Each label reel turns on a spindle in two 6004 ball bearings (20 × 42 × 12 mm), and this part holds the bearings apart inside their housing. The housing's bore is 42 mm H7; with the rear bearing's inward face as datum, the front bearing's facing side lies 21 mm away. The inner rings, 27 mm in outside diameter, turn with the spindle, while the outer rings stand still and offer a flat face from about Ø37 to Ø40, where their rounded corners may begin. Pushing a roll on or pulling it off loads the part with up to 200 N along the axis. The housing is pushed over bearings and part together. We make 300 a year.

Only the outer rings stand still, so the axial force should pass between them and touch nothing that turns. That calls for a thin sleeve with a 37 mm bore, which leaves 5 mm all round the inner rings.

The outside is 41.8 mm. This leaves 0.2 mm in the housing's bore, so the bearings do the locating and the sleeve cannot jam as the housing slides over. Chamfers of 0.3 mm help it to centre.

Between the bore's chamfer and the bearing's rounded corner, each end bears on a ring from Ø37.6 to about Ø40, or 146 mm². The 200 N load presses with only 1.4 MPa, so aluminium 6061 is ample.

Length matters most: 21 mm, with both ends parallel, or the bearings would be tilted. Turning holds that easily. Tumbling then removes loose burrs that could get into the bearings.

The part in CadQuery (millimetres):

```python
"""Bearing spacer."""

import cadquery as cq

BEARINGS = {6004: (20, 42, 12, 27), 6901: (12, 24, 6, 15.8)}  # bore, outside, width, inner ring
PLATE_T = 8
HOUSING_L = 48
HOUSING_LIP = 3
HOUSING_HOLE = 37
HOUSING_BACK = -PLATE_T - HOUSING_L

_, SEAT, SEAT_W, _ = BEARINGS[6004]
REEL_BEARINGS = (-PLATE_T - SEAT_W, HOUSING_BACK + HOUSING_LIP)

spacer = (
    cq.Workplane("XY")
    .circle((SEAT - 0.2) / 2)
    .circle(HOUSING_HOLE / 2)
    .extrude(REEL_BEARINGS[0] - REEL_BEARINGS[1] - SEAT_W)
    .faces("|Z")
    .edges()
    .chamfer(0.3)  # lead-in chamfers
)

result = spacer
```
